This bar carries a welding torch and slides through a reamed 19 mm housing, 56 mm long, over 82 mm of travel. Heights count from its lower end. That end stands 15 mm deep in a 19 mm socket and is held by a 4 mm pin at 7.5 mm, square to the rack's direction. A brass rack, 6.35 mm wide, 5 mm high and 152 mm long, lies along it from 32 to 184 mm, its underside 7.5 mm from the axis, with 3.4 mm holes 4.5 mm from its ends. The torch weighs 2 kg and hangs up to 133 mm below the housing, 74 mm to the side. Expect spatter and dust. Need: 300 a year.

The bar must slide closely and shed spatter, so it is C45 bright bar, ground to 18.92 mm and chromed. That leaves 0.08 mm in the housing.

Strength is no issue: the torch's lever is at most √(133² + 74²) = 152 mm, and 20 N x 0.152 m = 3.0 N m gives about 5 MPa. The bar is solid because the rack's M3 screws need depth; their threads are 6.5 mm long.

It is 188 mm long, just past the rack's upper end. The rack lies in a seat 2 mm deep and 6.45 mm wide, whose sides take side load off the two screws. The seat's round ends are left by the cutter and lie beyond the rack.

The cross hole is reamed to 3.98 mm, so the pin is tight in the bar and the socket can be reamed to a plain 4 mm.

CAD program (CadQuery, mm):

```python
"""Upright bar. It lies along x, with its lower end at x = -87 and its upper end at x = 101; the rack's seat faces +z."""

import cadquery as cq

PITCH = {3: 0.5, 4: 0.7, 5: 0.8, 6: 1, 8: 1.25}  # ISO metric coarse
LEAD_IN = 0.5
PIN_FIT = 0.02
UPRIGHT_BORE = 19
BAR_FIT = 0.08
RACK_SINK = 2
KEYWAY = 6.45
UPRIGHT_BAR_SPAN, UPRIGHT_RACK_SPAN = (-87, 101), (-55, 97)


def rack_floor(bore):
    return bore / 2 - RACK_SINK


def rack_screws(span):
    return span[0] + 4.5, span[1] - 4.5


SWIVEL_Z = -99
SOCKET_PIN_Z = 19.5


def blind_depth(d, depth):
    """How far the drill's full diameter goes in a blind hole."""
    return depth + 3 * PITCH[d]


def drill_size(d):
    return d - PITCH[d]


bore = UPRIGHT_BORE
rack_span = UPRIGHT_RACK_SPAN
screw, screw_depth = 3, 6.5

bar = (
    cq.Workplane("YZ", origin=(UPRIGHT_BAR_SPAN[0], 0, 0))
    .circle((bore - BAR_FIT) / 2)
    .extrude(UPRIGHT_BAR_SPAN[1] - UPRIGHT_BAR_SPAN[0])
    .faces("<X or >X")
    .edges()
    .chamfer(LEAD_IN)
)

floor = cq.Workplane("XY", origin=(0, 0, rack_floor(bore)))
seat = (
    floor.center(sum(rack_span) / 2, 0)
    .slot2D(rack_span[1] - rack_span[0] + KEYWAY, KEYWAY)
    .extrude(RACK_SINK)
)

screws = floor.pushPoints([(x, 0) for x in rack_screws(rack_span)])
threads = screws.circle(screw / 2).extrude(-screw_depth)
tap_drills = screws.circle(drill_size(screw) / 2).extrude(-blind_depth(screw, screw_depth))

pin = (
    cq.Workplane("XZ", origin=(SWIVEL_Z + SOCKET_PIN_Z, 0, 0))
    .circle((4 - PIN_FIT) / 2)
    .extrude(bore / 2, both=True)
)

result = bar.cut(seat).cut(threads).cut(tap_drills).cut(pin)
```
